Inside the housing of our dosing sampler, something has to hold the electrics away from the wet front wall. Measure from the bench under the middle of that wall, y to the rear.

The floor is at z 51.5, with M4 threads at x -220, -90 and 80, y 103. Above, the cross beam's flat rear face is at y 90, from z 405 up, with M4 threads at the same three x and z 414. The part carries a 0.48 kg power supply, 159 x 97, with M3 threads on 117 x 77 that a screw may enter by 2 mm at most, and a 180 x 130 controller board with six M3 holes on 85 x 120 spacing (three columns, two rows). Leads for the arm cross at x 15, z 365; their plugs pass a 20 mm hole. Dosing drives fill the space right of x 136, and the left wall is at x -282. Trough water may splash to z 165. We build 40 a year.

One upright sheet, screwed to the beam above and the floor below, does this with a single bend. It is 1.5 mm 5052, lasered and folded, 360 wide, with a 17 mm foot turned to the rear so that its screws are reached from the open back.

It runs from x -260 to 100. That takes board and supply side by side, 7.5 mm apart, and leaves 36 mm to the dosing drives so they can be removed on their own. The supply is centred at z 250 and the board at z 280, so their lowest edge is at z 201.5, above any splash from the trough.

The supply's screws come through from the front. An M3 x 4 with a 0.5 washer and the 1.5 sheet enters by exactly 2 mm. The board stands on six clinched standoffs, for which the sheet has 4.2 holes. The 20 mm lead hole takes a grommet.

CAD program (build123d, mm):

```python
"""Partition."""

from build123d import *

BACK = (0, 1, 0)
FRONT = (0, -1, 0)
UP = (0, 0, 1)
DOWN = (0, 0, -1)
SIDES = (-1, 1)
CLEAR = {3: 3.4, 4: 4.5, 5: 5.5}
CLINCH_POST = {3: 4.2, 4: 7.1}
SHEET = 1.5  # thickness and inner bend radius of folded pieces
BEND = 2 * SHEET
FOOT_H = 10
FOOT_NUT_T = 1.5
TUBE_H = 40
TUBE_Z = FOOT_H + FOOT_NUT_T
TABLE_Z = TUBE_Z + TUBE_H
GROMMET_HOLE = 20  # the leads' plugs pass it
RETURN = 17  # flat length of the foot, beyond the bend
PARTITION_X, PARTITION_TOP = (-260, 100), 424
PARTITION_FIX_X, PARTITION_FIX_Z, PARTITION_FOOT_Y = (-220, -90, 80), 414, 103
LEADS_X = 15  # where the arm's leads pass the partition and the beam's floor
PARTITION_GROMMET = (LEADS_X, 365)
SUPPLY_AT = (15, 250)
SUPPLY_HOLES = (117, 77)
BOARD_AT = (-162, 280)
BOARD_HOLES = [(x, y) for x in (-85, 0, 85) for y in (-60, 60)]
BEAM_DEEP = 90


def block(x, y, z, mode=Mode.ADD):
    """A box between the limits x, y and z."""
    with Locations((min(x), min(y), min(z))):
        Box(*(abs(b - a) for a, b in (x, y, z)), align=Align.MIN, mode=mode)


def drill(points, way, d, depth):
    with Locations(*[Plane(p, z_dir=way) for p in points]):
        Cylinder(d / 2, depth, align=(Align.CENTER, Align.CENTER, Align.MIN), mode=Mode.SUBTRACT)


def flange(a, b, inside, out, leg, t=SHEET, r=SHEET, angle=90):
    """A bend on the edge a-b of a sheet's inner face, and the leg after it: a length, or an outline along and across the edge."""
    a, b, inside, out = map(Vector, (a, b, inside, out))
    along, width = (b - a).normalized(), (b - a).length
    hinge = Axis(a + inside * r, out.cross(inside))
    corners = leg if isinstance(leg, list) else [(0, 0), (width, 0), (width, leg), (0, leg)]
    flat = Face(Wire.make_polygon([a + along * u + out * v for u, v in corners]))
    add(Solid.revolve(Face(Wire.make_polygon([a, b, b - inside * t, a - inside * t])), angle, hinge))
    add(Solid.extrude(flat, -inside * t).rotate(hinge, angle))


def grid(u, v, at=(0, 0)):
    return [(at[0] + i * u / 2, at[1] + j * v / 2) for i in SIDES for j in SIDES]


rear = BEAM_DEEP + SHEET
with BuildPart() as wall:
    block(PARTITION_X, (BEAM_DEEP, rear), (TABLE_Z + BEND, PARTITION_TOP))
    flange((PARTITION_X[0], rear, TABLE_Z + BEND), (PARTITION_X[1], rear, TABLE_Z + BEND), BACK, DOWN, RETURN)
    drill([(x, PARTITION_FOOT_Y, TABLE_Z) for x in PARTITION_FIX_X], UP, CLEAR[4], SHEET)
    drill([(x, rear, PARTITION_FIX_Z) for x in PARTITION_FIX_X], FRONT, CLEAR[4], SHEET)
    drill([(x, rear, z) for x, z in grid(*SUPPLY_HOLES, SUPPLY_AT)], FRONT, CLEAR[3], SHEET)
    drill([(BOARD_AT[0] + x, rear, BOARD_AT[1] + z) for x, z in BOARD_HOLES], FRONT, CLINCH_POST[3], SHEET)
    drill([(PARTITION_GROMMET[0], rear, PARTITION_GROMMET[1])], FRONT, GROMMET_HOLE, SHEET)

result = wall.part
```
